- Carries the gear rack along the front of a gantry's beam, a 280 mm square tube with 10 mm wall. Three in a row carry six racks.
- Datum: the line of the rack's screws.
- Each rack is 951.9 mm long and 29 x 29 mm, with its back edge 10 mm above the datum and its tooth tips 19 mm below. It has eight M8 screws at 120 mm pitch and two 8 mm dowels 680 mm apart.
- The rack's mounting plane must lie 32 mm in front of the beam.
- A guide block passes 20 mm above the datum.
- The pinion runs below: 5.25 kN along the rack, and 1.9 kN pushing it up.
- The shop's mill takes 2.1 m at one setting, light cuts only.
- 120 a year.

Two racks make 1904 mm, which fits the mill. So the beam gets three separate bars of 1900 mm, and the 4 mm difference keeps neighbours from touching.

Each is sawn from 35 mm square S235 bar and welded on. Only then is a 30 mm wide seat milled 3 mm deep, because welding would bend a finished one. That leaves the mounting plane at 32 mm. The uncut strip, 5 mm wide, is a shoulder above the rack's back edge. It sets the rack straight and takes the pinion's upward push.

The bar's top lies 15 mm above the screw line, so the guide block passes with 5 mm to spare. Sixteen M8 threads, 18 mm deep, and four reamed 8 mm dowel holes are made in a jig after welding. The dowels keep the racks from creeping under the 5.25 kN drive force.

The part in CadQuery (millimetres):

```python
"""Rack bar. The origin is the bar's middle, 2.5 below the screw line; y is up on the beam, and z points forward, away from it."""

from math import pi, radians, tan
import cadquery as cq

PITCH = {8: 1.25}  # ISO 261


def pair(half, middle=0):
    return [middle - half, middle + half]


def row(count, pitch):
    return [(k - (count - 1) / 2) * pitch for k in range(count)]


SEAT_CUT = 3  # the seats of rails and racks are milled so deep after welding, and what is left standing is their shoulder
MODULE = 3
RACK_BACK = 26
RACK_HOLE = 16
TOOTH = pi * MODULE
TRAVEL_RACK_TEETH = 101
TRAVEL_RACK_SCREWS = row(8, 120)
RACK_DOWELS = pair(340)
RACK_DOWEL = 8
RACKS_A_BAR = 2
RACK_BAR_L, RACK_BAR_W, RACK_BAR_H = 1900, 35, 35  # lies along x about the origin
RACK_OFF = 2.5  # the rack's screws lie so far above the bar's middle, and the upper travel blocks pass clear of the bar
RACK_SHOULDER = RACK_OFF + RACK_BACK - RACK_HOLE
RACK_L = TRAVEL_RACK_TEETH * TOOTH
RACK_XS = row(RACKS_A_BAR, RACK_L)
RACK_SCREW, RACK_TAP_DEPTH = 8, 18
RACK_BAR_HOLES = [(x + s, RACK_OFF) for x in RACK_XS for s in TRAVEL_RACK_SCREWS]
RACK_BAR_DOWELS = [(x + s, RACK_OFF) for x in RACK_XS for s in RACK_DOWELS]


def tap_drill(d):
    return round(d - PITCH[d] + 0.01, 1)


def blind_tap(d, depth):
    """A tap at its major diameter, and the drill's point under it; the mouth is at the origin."""
    core, floor = tap_drill(d) / 2, depth + 3 * PITCH[d]
    return (
        cq.Workplane("XZ")
        .polyline([
            (0, 0),
            (d / 2, 0),
            (d / 2, -depth),
            (core, -depth),
            (core, -floor),
            (0, -floor - core / tan(radians(59))),
        ])
        .close()
        .revolve(360, (0, 0, 0), (0, 1, 0))
        .val()
    )


seat = cq.Workplane("XY", origin=(0, 0, RACK_BAR_H / 2 - SEAT_CUT))
tap = blind_tap(RACK_SCREW, RACK_TAP_DEPTH)

milled = (
    cq.Workplane("XY")
    .box(RACK_BAR_L, RACK_BAR_W, SEAT_CUT)
    .translate((0, RACK_SHOULDER - RACK_BAR_W / 2, (RACK_BAR_H - SEAT_CUT) / 2))
)
holes = seat.pushPoints(RACK_BAR_HOLES).eachpoint(lambda loc: tap.moved(loc), True)
dowels = seat.pushPoints(RACK_BAR_DOWELS).circle(RACK_DOWEL / 2).extrude(-(RACK_BAR_H - SEAT_CUT))

result = (
    cq.Workplane("XY")
    .box(RACK_BAR_L, RACK_BAR_W, RACK_BAR_H)
    .cut(milled)
    .cut(holes)
    .cut(dowels)
)
```
